Turning an axial pull of 6.3 kN into 12.7 kN on a chuck jaw is this part's job, and at 3,000 rpm it should also offset some of the outward pull of the 1.1 kg jaw. From its 13.97 mm pivot pin at mid stroke, the pull acts in a round 18 mm eye centred 54 mm inward and 12.5 mm rearward, and the jaw's socket, 12 mm long with 26 mm of flat flank across, is centred 27 mm forward and 5.5 mm inward. It swings about 11° each way in a pocket 31 mm wide, which behind the pivot is 52 mm deep and reaches from 40 mm inward to 18 mm outward; grease comes from the pin and must reach both ends, and 1,800 a year are required.

The pivot, ball and head all slide under load, so the lever is milled from 16MnCr5 flat bar, case-hardened and ground there. It is 30 mm wide, to fill the pocket and spread the load.

The long arm ends in a 17.96 mm ball, which can slide and swivel in the eye. Its 13 mm neck carries about 290 MPa, 9 mm from the ball's centre and with the greaseway taken out.

The head is 11.85 mm thick, with flanks crowned to 9 mm radius. At 11° it measures 11.96 mm across and still turns in the 12 mm socket; a 12 mm crown would jam. Contact pressure is about 1,400 MPa, hence the hard case. The tip is bevelled to find the socket.

A tail behind the pivot, out to 51 mm radius, swings outward at speed and so presses the jaw inward. Drilled ways take grease from a groove in the bore to both ends.

The model, in CadQuery:

```python
"""Lever."""

from math import acos, atan2, cos, degrees, hypot, radians, sin
import cadquery as cq

PLAY = 0.04
GREASE_D = 3
HUB_GROOVE_D = 17
HUB_GROOVE_W = 5
ARM_FEED_D = 4
PIN_D = 14
LONG_ARM, BALL_DROP, SHORT_ARM, HEAD_LEAN = 54, 12.5, 27, 5.5
LEVER_W, ARM_H, LEVER_HUB_R, LEVER_FILLET, SHOULDER_X, TIP_X = 30, 20, 13, 7, -34, -60
HEAD_W, HEAD_TOP, HEAD_TIP_W, HEAD_NECK_W, CROWN_R = 11.85, 4, 7, 9.5, 9
BALL_D, NECK_D, NECK_X, CONE_D = 18, 13, -45, 19
WEIGHT_R, WEIGHT_X = 51, (-27, -1)  # a tail whose centrifugal force works against the jaw's
HEAD = cq.Vector(-HEAD_LEAN, SHORT_ARM, 0)
CROWNS = [(HEAD.x + side * (HEAD_W / 2 - CROWN_R), HEAD.y) for side in (-1, 1)]  # centres of the head's flanks
BALL = cq.Vector(-LONG_ARM, -BALL_DROP, 0)


def polar(radius, angle):
    return radius * cos(radians(angle)), radius * sin(radians(angle))


def on_hub(point, side):
    """Where a line from the point touches the lever's hub."""
    return polar(LEVER_HUB_R, degrees(atan2(point[1], point[0]) + side * acos(LEVER_HUB_R / hypot(*point))))


def lever_head():
    """Two crowned flanks, and a tip bevelled at 45 degrees to find the socket."""
    tip, root = HEAD_TIP_W / 2, HEAD_TIP_W / 2 + HEAD_W
    head = (
        cq.Workplane("XY", origin=(HEAD.x, HEAD.y + HEAD_TOP, 0))
        .polyline([(-tip, 0), (-root, -HEAD_W), (root, -HEAD_W), (tip, 0)])
        .close()
        .extrude(LEVER_W / 2, both=True)
    )
    for centre in CROWNS:
        head = head.intersect(cq.Workplane("XY").center(*centre).circle(CROWN_R).extrude(LEVER_W, both=True))
    return head


def lever_body():
    """The bell crank with its weight, its long arm square as far as the shoulder."""
    back, throat = HEAD.x - HEAD_NECK_W / 2, (HEAD.x + 1.5, HEAD.y - 5.5)
    top, under, knee = BALL.y + ARM_H / 2, BALL.y - ARM_H / 2, SHOULDER_X + 2
    toe, heel = [(x, -WEIGHT_R) for x in WEIGHT_X]
    bend = polar(LEVER_FILLET, 45)
    return (
        cq.Workplane("XY")
        .moveTo(SHOULDER_X, top)
        .lineTo(SHOULDER_X, under)
        # the fillet between arm and weight starts right at the shoulder
        .threePointArc(
            (toe[0] - LEVER_FILLET + bend[0], under - LEVER_FILLET + bend[1]),
            (toe[0], under - LEVER_FILLET),
        )
        .lineTo(*toe)
        .lineTo(*heel)
        .lineTo(*on_hub(heel, 1))
        .threePointArc((LEVER_HUB_R, 0), on_hub(throat, -1))
        .lineTo(*throat)
        .lineTo(back, HEAD.y)
        .lineTo(back, LEVER_HUB_R - 4)
        .lineTo(knee, top)
        .close()
        .extrude(LEVER_W / 2, both=True)
        .intersect(cq.Workplane("XY").circle(WEIGHT_R).extrude(LEVER_W, both=True))
        .union(lever_head())
        .edges("|Z")
        .edges(cq.selectors.BoxSelector((knee - 1, under - 1, -1), (0, HEAD.y - 1, 1)))
        .fillet(LEVER_FILLET)
    )


neck = (
    cq.Workplane("XY", origin=(0, BALL.y, 0))
    .polyline([
        (BALL.x, 0), (BALL.x, NECK_D / 2), (NECK_X, NECK_D / 2), (SHOULDER_X, CONE_D / 2), (SHOULDER_X, 0),
    ])
    .close()
    .revolve(360, (0, 0, 0), (1, 0, 0))
)
ball = (
    cq.Workplane("XY", origin=BALL.toTuple())
    .sphere((BALL_D - PLAY) / 2, direct=(1, 0, 0))
    .cut(cq.Workplane("YZ", origin=(TIP_X, BALL.y, 0)).circle(BALL_D).extrude(-BALL_D))
)

lever = (
    lever_body()
    .cut(cq.Workplane("XY").circle(PIN_D / 2).extrude(LEVER_W, both=True))
    .union(neck)
    .union(ball)
    .cut(cq.Workplane("XY").circle(HUB_GROOVE_D / 2).extrude(HUB_GROOVE_W / 2, both=True))
)
for end, d in (BALL, ARM_FEED_D), (HEAD, GREASE_D):  # the shorter greaseway is narrower, so that both take a like share
    feed = cq.Workplane(cq.Plane(origin=(0, 0, 0), xDir=(0, 0, 1), normal=end.toTuple()))
    lever = lever.cut(feed.circle(d / 2).extrude(end.Length + BALL_D / 2))

result = lever
```
